This compound gear makes the first reduction in a servo and turns greased on a fixed 1.99 mm pin at up to 4,450 rpm, with 18 mN·m at stall, in damp air up to 50 °C. Heights count from the thrust face at the pin's foot: on an axis 9 mm away, a brass pinion (14 teeth, module 0.3, 20°, shift +0.3) reaches up to 1.7 mm, and above it a wheel of 47 teeth (module 0.3, 20°, shift -0.3) lies from 1.6 to 3.2 mm. Another gear rests on this one at 3.7 mm, a neighbouring wheel comes within 2.6 mm of the pin's axis from 3.5 mm up, and nothing may reach beyond 7.2 mm radius; the yearly need is 50,000.

Centres of 9 mm at module 0.3 give 60 teeth per pair: a 46-tooth wheel for the brass pinion and a 13-tooth pinion for the next wheel. I mould both in one piece of unfilled PEEK, which is tough and has no glass to wear its mates at this speed.

PEEK hardly swells in damp air, and 30 K of warmth adds only 0.01 mm at the wheel's rim. The wheel's teeth are sunk a further 0.036 mm, which leaves 0.11 mm between tips and roots and makes up for centres that come out as much too short. The small pinion is shifted by +0.3 against undercut.

The wheel is 1 mm thick, enough for 3 N, and stays 0.5 mm below the wheel above it. The pinion is 2.35 mm long, but only the 1.6 mm that face the next wheel carry load. At stall that load is 18 / 1.95 = 9.2 N, and with a Lewis factor of about 0.32 the roots see 9.2 / (1.6 × 0.3 × 0.32) = 60 MPa. Damp PA6 yields at about 35 MPa at 50 °C, so a stall in such air would bend teeth of PA6. Unfilled PEEK still yields above 80 MPa at 50 °C, a third more than the stall asks. It is dear and wants a mould at about 180 °C, but 50,000 gears of 0.21 g take only 10.5 kg a year, besides the runners.

A plain hub, 3.2 mm across and 0.2 mm high, carries the gear above, so that gear does not rub on tooth ends. The bore is reamed to 2.02 mm for 0.03 mm of play.

The part in CadQuery (millimetres):

```python
"""First gear, of unfilled PEEK. Its hub carries the gear above it on the pin.

Origin in the wheel's lower face, which in mid-float lies 0.1 mm above the thrust face at the pin's foot.
"""

import math
import cadquery as cq


class Spur:
    def __init__(self, module, pressure, shift, thinning, teeth, face):
        self.module, self.pressure, self.shift, self.thinning = module, pressure, shift, thinning
        self.teeth, self.face = teeth, face


def gear_pair(form, pinion, wheel, sunk=0, thinner=0):
    """Pinion and wheel of one stage, each from (teeth, face width). The wheel's teeth lie deeper (sunk), or are thinner, by so many modules."""
    module, pressure, shift, thinning = form
    return Spur(*form, *pinion), Spur(module, pressure, -shift - sunk, thinning + thinner, *wheel)


MOTOR_PINION, FIRST_WHEEL = gear_pair((0.3, 20, 0.3, 0.08), (14, 2), (46, 1), sunk=0.12)
FIRST_PINION, SECOND_WHEEL = gear_pair((0.3, 20, 0.3, 0.05), (13, 2.35), (47, 1.6), thinner=0.05)
THRUST_HUB_D = 3.2
THRUST_HUB_H = 0.2
GEAR_BORE = 2.02
BORE_CHAMFER = 0.1


def level(z):
    return cq.Workplane("XY", origin=(0, 0, z))


def tip_radius(gear):
    return gear.module * (gear.teeth / 2 + 1 + gear.shift)


def polar(radius, degrees):
    return radius * math.cos(math.radians(degrees)), radius * math.sin(math.radians(degrees))


FIRST_H = FIRST_WHEEL.face + FIRST_PINION.face + THRUST_HUB_H


def spur_outline(gear, z_level):
    """Involute teeth with a full round root; one tooth points along +X."""
    m, z, pressure = gear.module, gear.teeth, math.radians(gear.pressure)
    base, tip, root = m * z / 2 * math.cos(pressure), tip_radius(gear), m * (z / 2 - 1.25 + gear.shift)
    foot = root + 0.22 * m
    start = max(base, foot)

    def half_angle(radius):
        roll = math.acos(min(base / radius, 1))
        at_pitch = (math.pi / 2 + 2 * gear.shift * math.tan(pressure) - gear.thinning) / z
        return math.degrees(at_pitch + math.tan(pressure) - pressure - math.tan(roll) + roll)

    radii = [start + (tip - start) * (i / 4) ** 1.5 for i in range(5)]
    pitch = 360 / z
    outline = level(z_level).moveTo(*polar(foot, -half_angle(start)))
    for k in range(z):
        middle = k * pitch
        rising, falling = ([polar(r, middle + side * half_angle(r)) for r in radii] for side in (-1, 1))
        if start > foot:
            outline = outline.lineTo(*rising[0])
        outline = (
            outline.spline(rising[1:], includeCurrent=True)
            .threePointArc(polar(tip, middle), falling[-1])
            .spline(falling[-2::-1], includeCurrent=True)
        )
        if start > foot:
            outline = outline.lineTo(*polar(foot, middle + half_angle(start)))
        outline = outline.threePointArc(polar(root, middle + pitch / 2), polar(foot, middle + pitch - half_angle(start)))
    return outline.close()


def running_bore(d, bottom, top):
    """The hollow of a gear's bore, with a lead-in at each end."""
    r, mouth = d / 2, d / 2 + BORE_CHAMFER
    return (
        cq.Workplane("XZ")
        .polyline([(0, bottom), (mouth, bottom), (r, bottom + BORE_CHAMFER), (r, top - BORE_CHAMFER), (mouth, top), (0, top)])
        .close()
        .revolve(360, (0, 0), (0, 1))
    )


wheel = spur_outline(FIRST_WHEEL, 0).extrude(FIRST_WHEEL.face)
pinion = spur_outline(FIRST_PINION, FIRST_WHEEL.face).extrude(FIRST_PINION.face)
hub = level(FIRST_H).circle(THRUST_HUB_D / 2).extrude(-THRUST_HUB_H)

result = wheel.union(pinion).union(hub).cut(running_bore(GEAR_BORE, 0, FIRST_H))
```
